The robot's bumper slides on two rods. One of these parts goes across the rods' front ends and an identical one across their rear ends. Zero is midway between the rods, at their height.

- Rods: 16 mm diameter, 90 mm to each side, each with an M8 bolt right through it.
- Rear: an inductive switch below each rod, 18 mm wide, faces the part from 18 to 35 mm under zero. It has to sense it 3 mm away and lose it at 5.
- Front: the part lies against the bumper's folded lip, which begins to curve 16 mm above zero. A 20 mm spring round each rod pushes on it.
- Both end the travel against plastic guides, 30 mm wide, from 18 mm below zero upward, with a 23 mm bore at the front.

The drives can push with 530 N, possibly all on one guide. Nothing may hang lower than 36 mm under zero. We build 24 a year, for indoor use.

An inductive switch reaches its rated 5 mm only on steel, and this settles the material: S235, 4 mm thick, zinc plated. A flat plate does every job here, so it is laser cut and tumbled, with no bend.

- Lower edge: 35 mm below the rods, to cover the whole switch face.
- Upper edge: 14 mm above them, 2 mm short of the lip's curve, so that it lies flat.
- Length: 220 mm, which passes the outer edges of the switches by 11 mm.

Two 8.5 mm holes take the M8 bolts. The bolts clamp the plates to the rods' ends, which ties the rods into a frame and keeps them parallel.

At the end of travel the front plate meets about 545 mm² of one guide. Even 530 N there is only 1 MPa, which plastic takes. Using the same plate at both ends means one drawing, and front and rear cannot be mixed up.

CAD program (build123d, mm):

```python
"""Bumper target. Ties the rods together: the springs sit on the front one, the switches sense the rear one, and each ends the travel.

Drawn in the front one's place on the robot: x forward, y to the left, z up from the floor. The brief's zero lies at y = 0, z = 88; the plate's rear face is at x = 362."""

from build123d import *

PLATE = 3
BAR = 4
CLEAR = {2.2: 2.5, 2.9: 3.4, 3: 3.4, 3.5: 4.2, 4: 4.5, 5: 5.5, 6: 6.6, 8: 8.5}  # clearance hole of each screw
LEDGE_CHORD = 372
LEDGE_LIP_Y = 110
BUMPER_BACK, TARGET_Z = LEDGE_CHORD - 2 * PLATE - BAR, (53, 102)
GUIDE_Y = 90
GUIDE_Z = 88
X, Y, Z = Vector(1, 0, 0), Vector(0, 1, 0), Vector(0, 0, 1)
SIDES = (-1, 1)  # right, left
CUT = Mode.SUBTRACT


def at(point, out=Z, across=None):
    """A place whose z axis points along out: for a screw, the seat of its head."""
    return Location(Plane(point, x_dir=across, z_dir=out))


def within(frames, places):
    """Each of the places, once in each of the frames."""
    return [frame * place for frame in frames for place in places]


HOME = Location()


def rod(d, z0, z1, places=(HOME,), mode=Mode.ADD):
    """A cylinder from z0 to z1 along the z axis of each place."""
    with Locations(*within(places, [Pos(0, 0, (z0 + z1) / 2)])):
        Cylinder(d / 2, abs(z1 - z0), mode=mode)


def holes(places, d, depth=8):
    """A hole under each place."""
    rod(d, -depth, 1, places, CUT)


def pad(length, width, radius, z0, z1, places=(HOME,), mode=Mode.ADD):
    """A rectangle with round corners, from z0 to z1 along the z axis of each place."""
    with BuildSketch(Plane.XY.offset(z0)) as outline:
        RectangleRounded(length, width, radius)
    for place in places:
        extrude(place * outline.sketch, amount=z1 - z0, dir=Plane(place).z_dir, mode=mode)


with BuildPart() as target:
    pad(2 * LEDGE_LIP_Y, TARGET_Z[1] - TARGET_Z[0], 3, 0, BAR, [at((BUMPER_BACK, 0, sum(TARGET_Z) / 2), X, Y)])
    holes([at((BUMPER_BACK, j * GUIDE_Y, GUIDE_Z), -X) for j in SIDES], CLEAR[8])

result = target.part
```
